A steering rocker in a toy car swings on top of a post. I need its pivot: fixed in the rocker, turning in the post.

Heights are from the post's top. The post has a 5 mm hole, 10 mm deep, which opens below into a 6.8 mm pocket, 2 mm deep. The steering arm passes 0.5 mm under the post, so the pin must end inside the pocket. The rocker is a 5 mm thick plate with a 5 mm hole, and its underside is to run 1.5 mm above the post. There is free space above the rocker.

The rocker swings through 56 degrees, eight times a minute. When someone forces the wheels, it pushes sideways with up to 75 N. That force acts about 4 mm below the post's top, as the rocker's ends reach down to their joints.

A child fits it from above by hand, and must be able to pull it out again. It must not lift out in play. 100,000 a year, dry or lightly greased.

The pin has to grip one piece and turn in the other, so its two ends differ.

The upper end is pressed into the rocker. It has six ribs, 5.08 mm over their crests, and is 7 mm long, so 2 mm show above the plate. A 6.4 mm collar, 1.5 mm thick, carries the rocker at its height.

The lower end is a 4.8 mm journal with 0.2 mm of play. It uses the post's full 10 mm, so the sideways force falls within its length and the rocker doesn't tilt on a short bearing. Where the split and the cored pockets face the push, they leave some 34 of the 4.8 x 10 = 48 mm², and 75 N on that is 2.2 MPa, still low for acetal.

Its last 7.7 mm are split. Two barbs, 5.6 mm across, close as they pass the hole and open in the pocket. Their tips stay 0.1 mm inside it. A 20 degree ramp lets them in at some 15 N, and a steeper back holds to about 40 N.

Acetal suits both the sliding and the spring of the prongs. The pin is injection moulded lying in the parting plane.

The part in FreeCAD (millimetres):

```python
"""Rocker pin. x runs down the pin from the rocker's underside; the post's top is at x = 1.5."""

import math
import FreeCAD as App
import Part
from FreeCAD import Vector

HOLE = 5
PLATE = 5
DRAFT = 1
PRESS = 0.08  # on the diameter, at six ribs: the tools are fitted until a pin goes in and out at 35 to 85 N
PLAY = 0.2  # on the diameter
COLLAR, COLLAR_D = 1.5, 6.4
STEM_FLATS = 4.6
BARB, BARB_L, BARB_FLATS, BARB_GAP, SPLIT, PRONG_L = 0.3, 1.8, 2, 0.1, 1.8, 5
BARB_RAMP, BARB_BACK = 20, 50  # a split pin snaps in at some 15 N and pulls out again at 40
LONG_GRIP = 2 * PLATE  # the journal of a pivot that bears a tilting load
ROCKER_STEM = 7


def slope(length, angle=DRAFT):
    return abs(length) * math.tan(math.radians(angle))


def along_x(profile):
    """Revolves a profile of (x, r) about the x axis."""
    points = [Vector(x, 0, r) for x, r in profile]
    face = Part.Face(Part.makePolygon(points + points[:1]))
    return face.revolve(Vector(0, 0, 0), Vector(1, 0, 0), 360)


def core_out(body, x0, x1, width, web):
    """Pockets from above and below that leave a web in the middle."""
    wider = slope(HOLE - web / 2)
    pocket = Part.makeWedge(
        x0, web / 2, -width / 2, -width / 2 - wider, x0 - wider,
        x1, HOLE, width / 2, width / 2 + wider, x1 + wider,
    )
    for angle in (90, -90):
        body = body.cut(pocket.rotated(Vector(0, 0, 0), Vector(1, 0, 0), angle))
    return body


def stem(length):
    """The pressed end of a pin, along x: six ribs that bite in the hole, cored behind its end face."""
    r = (HOLE + PRESS) / 2
    end = along_x([(0, 0), (length, 0), (length, r - 0.4), (length - 0.4, r), (0, r)])
    corner = STEM_FLATS / 2 / math.cos(math.radians(30))
    points = [
        Vector(0, corner * math.cos(math.radians(60 * i)), corner * math.sin(math.radians(60 * i)))
        for i in range(6)
    ]
    hexagon = Part.Face(Part.makePolygon(points + points[:1]))
    end = end.common(hexagon.extrude(Vector(length, 0, 0)))
    return core_out(end, 0.8, length - 1.2, 1.4, 1.6)


def collar(length=COLLAR):
    return along_x([(0, 0), (length, 0), (length, HOLE / 2), (length - 0.05, COLLAR_D / 2), (0.05, COLLAR_D / 2), (0, HOLE / 2)])


def prongs(hole, start, grip, length=PRONG_L, split=SPLIT, flats=BARB_FLATS, back=BARB_BACK):
    """A journal along x from start, split for its last length, with two barbs that catch behind a hole of length grip."""
    r, neck, crest = (hole - PLAY) / 2, start + grip + BARB_GAP, hole / 2 + BARB
    rise, tip = neck + slope(crest - r, 90 - back), neck + BARB_L
    part = along_x([(start, 0), (tip, 0), (tip, crest - slope(tip - rise - 0.15, BARB_RAMP)), (rise + 0.15, crest), (rise, crest), (neck, r), (start, r)])

    # flats, so that the barbs pass when the prongs close
    for z in (flats / 2, -hole):
        part = part.cut(Part.makeBox(tip - neck + 1.3, 2 * hole, hole - flats / 2, Vector(neck - 0.3, -hole, z)))

    root, w = neck - length, split / 2
    a, b = Vector(root, w, -hole), Vector(root, -w, -hole)
    c, d = Vector(tip + 1, -w, -hole), Vector(tip + 1, w, -hole)
    slot = Part.Wire([
        Part.Arc(a, Vector(root - w, 0, -hole), b).toShape(),
        Part.LineSegment(b, c).toShape(),
        Part.LineSegment(c, d).toShape(),
        Part.LineSegment(d, a).toShape(),
    ])
    return part.cut(Part.Face(slot).extrude(Vector(0, 0, 2 * hole)))


def barbed_end(grip):
    """Split journal and barbs of a pin that something turns on, beyond its collar; cored."""
    end = prongs(HOLE, COLLAR, grip)
    return core_out(end, COLLAR + 0.6, COLLAR + grip - PRONG_L - 1.8, 1.4, 1.6)


grip = LONG_GRIP
stem_length = ROCKER_STEM

pin = collar().fuse(barbed_end(grip))
pin = pin.fuse(stem(stem_length).rotated(Vector(0, 0, 0), Vector(0, 0, 1), 180))

result = pin.removeSplitter()
Part.show(result)
```
